- Last link of a crawler's tail: joins the tether connector to a sideways hinge.
- Datum: hinge axis, x toward the tether, z up from the link's mid-height.
- Hinge tongue: 12 mm thick, middle at z -1.5, nose radius 14. Its faces carry 21 x 2 O-rings. The tongue's body starts at x -18. Swing 55.5° each way.
- Hinge pin: hollow, 12 x 33 mm, centred on the tongue, in two bushes 14 mm outside, 6 mm long.
- Connector: 20 x 3 mm spigot, 44 mm flange, six M3 on a 36 mm circle, 24 x 1.5 O-ring.
- Lids, 2 mm thick, M2 screws 12.5 mm from their centres: below, 31 mm round; above, 53 x 31 mm oval, centred on x 0 and 22.
- A 2 mm lead runs from the connector to the pin's top.
- The top slides under a folded handle.
- Pull 1000 N; 10 m of water. 200 a year.

Strength is easy here: each cheek takes 500 N on over 300 mm² beside its bush, under 2 MPa. Seals and wire ways set the size, so light 6061 does. It is milled from bar and hard anodised against grit.

The body is 41 mm square. A 12.4 mm slot leaves 0.2 mm each side of the tongue and ends at x 14.5, just clear of its 14 mm nose. The link's own nose has a 17 mm radius, 1 mm short of the tongue's body. Chamfers of 0.8 mm round the slot's mouth lead the O-rings in.

The lead leaves the 20 mm connector bore through an 11 mm hole at x 22, then crosses to the pin in a channel under the upper lid. That lid sits in a 2 mm recess, so the top is flush and slides under the handle. The lower lid lies on the surface. Under each lid the link has a groove for a 1 mm cord. The rear corners are cut to a cone that meets the round connector.

CAD program (build123d, mm):

```python
"""Outer link."""

import math
from build123d import *

X, Y, Z = Vector(1, 0, 0), Vector(0, 1, 0), Vector(0, 0, 1)
SIDES = (-1, 1)  # minus and plus side of an axis; for the cheeks: lower, upper
PITCH = {1.6: 0.35, 2: 0.4, 2.5: 0.45, 3: 0.5, 4: 0.7, 6: 1}  # ISO metric coarse
DRILL_POINT = 140
GROOVE = {1: (1.5, 0.75), 1.5: (2, 1.1), 2: (2.5, 1.3)}  # O-ring cord: width and depth of its groove
LEAD, SEAL_LEAD = 0.4, 0.8  # lead-in chamfers; the larger where an O-ring passes


def ring_of(radius, count, first=0):
    return [(radius * math.cos(a), radius * math.sin(a)) for a in (math.radians(first + 360 * k / count) for k in range(count))]


def corners(a, b):
    return [(p * a, q * b) for p in SIDES for q in SIDES]


LINK_EDGE = 1.5
JOINT_GAP = 0.2
YAW_MID = -1.5
YAW_T = 12
OUTER_HALF, OUTER_L, OUTER_NOSE, OUTER_SHOULDER, OUTER_FLOOR, OUTER_END_R, OUTER_CONE = 20.5, 44.5, 17, 1, 14.5, 21, 30
TAIL_PIN_L = 33
TAIL_BUSH = (12, 14, 6)
BUSH_LEAD = 0.5
LID_R = 15.5
LID_T = 2
LID_SCREW_R = 12.5
OVAL_L = 22
ROUND_SCREWS = [p for p in ring_of(LID_SCREW_R, 4)[1:]]
CAP_SCREWS = ring_of(LID_SCREW_R, 3, 180)
OVAL_SCREWS = ROUND_SCREWS + [(OVAL_L - x, y) for x, y in ROUND_SCREWS]
CHANNEL_R = 8
CHANNEL_SEAL = 1.7
PLUG_SCREWS = ring_of(18, 6)
PLUG_SPIGOT = 20
PLUG_SEAL = 24


def half_section(*points):
    """The face that a turned shape is revolved from: corners (diameter, z); a third number chamfers that corner."""
    places, outline = [Vector(p[0] / 2, 0, p[1]) for p in points], []
    for k, (point, here) in enumerate(zip(points, places)):
        near = (places[k - 1], places[(k + 1) % len(places)])
        outline += [here + (other - here).normalized() * point[2] for other in near] if len(point) > 2 else [here]
    return Face(Wire.make_polygon(outline))


def holes(points, out, steps):
    """Holes at points on a face that looks toward out; steps are their (diameter, depth) from the mouth down."""
    tool = Solid.revolve(half_section((0, -steps[0][1]), *[(d, -deep) for d, deep in steps]), 360, Axis.Z)
    add([Plane(p, z_dir=out) * tool for p in points], mode=Mode.SUBTRACT)


def plain(d, depth, lead=0):
    return [(d + 2 * lead, 0), (d, lead)][not lead:] + [(d, depth), (0, depth)]


def drilled(d, depth, point=DRILL_POINT):
    return [(d, 0), (d, depth), (0, depth + d / 2 / math.tan(math.radians(point / 2)))]


def tapped(d, depth):
    core = d - PITCH[d]
    return [(d, 0), (d, depth), (core, depth)] + drilled(core, depth + 2 * PITCH[d])[1:]


def oval(length, width, grow=0):
    with BuildSketch() as s:
        SlotOverall(length + 2 * grow, width + 2 * grow)
    return s.face()


def disc(d):
    return Face(Wire.make_circle(d / 2))


def seal_groove(plane, path, cord, depth=None):
    """The groove of an O-ring whose middle follows the outline of path."""
    width, depth = GROOVE[cord][0], depth or GROOVE[cord][1]
    outside, inside = (path.outer_wire().offset_2d(s * width / 2) for s in (1, -1))
    extrude(plane * Face(outside, [inside]), depth, dir=-plane.z_dir, mode=Mode.SUBTRACT)


def nosed(half, shoulder, radius, length):
    """A link's outline: a bar from x = shoulder to length, drawn in to a round nose about the origin."""
    angle = math.atan2(half, shoulder) + math.acos(radius / math.hypot(half, shoulder))
    x, y = radius * math.cos(angle), radius * math.sin(angle)
    with BuildSketch() as s:
        with BuildLine():
            Polyline((x, y), (shoulder, half), (length, half), (length, -half), (shoulder, -half), (x, -y))
            ThreePointArc((x, -y), (-radius, 0), (x, y))
        make_face()
    return s.face() if s.face().normal_at().Z > 0 else -s.face()


def nose_edges(part, axis, levels, shoulder):
    """The edges round a link's nose, on the faces that stand at those levels along the axis."""
    def lies(edge):
        return any(all(abs((edge @ t).dot(axis) - at) < 0.01 for t in (0, 0.5, 1)) for at in levels)
    return [e for e in part.edges() if lies(e) and (e @ 0.5).X < shoulder - 0.01 and (e @ 0.5 - axis * (e @ 0.5).dot(axis)).length > LID_R + 0.3]


def across(x):
    """The plane that looks toward the tether at x; its own x is the link's y."""
    return Plane((x, 0, 0), x_dir=Y, z_dir=X)


def level(z, x=0, up=1):
    return Plane((x, 0, z), x_dir=X, z_dir=up * Z)


def on(plane, points):
    return [plane.from_local_coords(p) for p in points]


YAW_PIN_TOP, YAW_PIN_FOOT = YAW_MID + TAIL_PIN_L / 2, YAW_MID - TAIL_PIN_L / 2
OVAL_SEAT = OUTER_HALF - LID_T
YAW_CHEEKS = [YAW_MID + s * (YAW_T / 2 + JOINT_GAP) for s in SIDES]


def oval_outline(grow=0):
    return Pos(OVAL_L / 2, 0) * oval(OVAL_L + 2 * LID_R, 2 * LID_R, grow)


def oval_seal():
    return Pos(OVAL_L / 2, 0) * oval(OVAL_L + 2 * CHANNEL_R, 2 * CHANNEL_R, CHANNEL_SEAL)


flare = OUTER_END_R + (OUTER_L + OUTER_NOSE) * math.tan(math.radians(OUTER_CONE))
top, foot = level(OVAL_SEAT), level(-OUTER_HALF, up=-1)
with BuildPart() as p:
    extrude(nosed(OUTER_HALF, OUTER_SHOULDER, OUTER_NOSE, OUTER_L), OUTER_HALF, both=True)
    with Locations((OUTER_FLOOR, 0, YAW_MID)):
        Box(OUTER_L, 2 * OUTER_HALF, YAW_T + 2 * JOINT_GAP, align=(Align.MAX, Align.CENTER, Align.CENTER), mode=Mode.SUBTRACT)
    chamfer(nose_edges(p, Z, [*YAW_CHEEKS, OUTER_HALF], OUTER_SHOULDER), SEAL_LEAD)
    with BuildSketch(Plane.YZ):
        with Locations(corners(OUTER_HALF, OUTER_HALF)):
            RegularPolygon(LINK_EDGE, 4)
    extrude(amount=OUTER_L, both=True, mode=Mode.SUBTRACT)
    add(Solid.make_cone(flare, OUTER_END_R, OUTER_L + OUTER_NOSE, across(-OUTER_NOSE).rotated((45, 0, 0))), mode=Mode.INTERSECT)
    # The cover lies flush, so that the link slides under the folded handle and lifts it
    extrude(top * oval_outline(0.1), LID_T, mode=Mode.SUBTRACT)
    # Bush seats, seals and wire ways
    way = Pos(OVAL_L / 2, 0) * oval(OVAL_L + 2 * CHANNEL_R, 2 * CHANNEL_R)
    extrude(top * way, YAW_PIN_TOP - OVAL_SEAT, mode=Mode.SUBTRACT)
    extrude(foot * disc(2 * CHANNEL_R), -OUTER_HALF - YAW_PIN_FOOT, mode=Mode.SUBTRACT)
    holes([(0, 0, YAW_PIN_TOP)], Z, plain(TAIL_BUSH[1], TAIL_PIN_L / 2, LEAD))
    holes([(0, 0, YAW_PIN_FOOT)], -Z, plain(TAIL_BUSH[1], TAIL_PIN_L / 2, LEAD))
    for s, z in zip(SIDES, YAW_CHEEKS):
        holes([(0, 0, z)], -s * Z, plain(TAIL_BUSH[1], 1, BUSH_LEAD))
    seal_groove(top, oval_seal(), 1)
    seal_groove(foot, disc(2 * CHANNEL_R + 2 * CHANNEL_SEAL), 1)
    holes([(OVAL_L, 0, YAW_PIN_TOP)], Z, plain(11, YAW_PIN_TOP - 4))
    holes([(OUTER_L, 0, 0)], X, plain(PLUG_SPIGOT, OUTER_L - OUTER_FLOOR - 2, LEAD))
    seal_groove(across(OUTER_L), disc(PLUG_SEAL + 1.5), 1.5)
    holes(on(across(OUTER_L), PLUG_SCREWS), X, tapped(3, 5.8))
    holes(on(top, OVAL_SCREWS), Z, tapped(2, 4.7))
    holes(on(foot, CAP_SCREWS), -Z, tapped(2, 4.7))

result = p.part
```
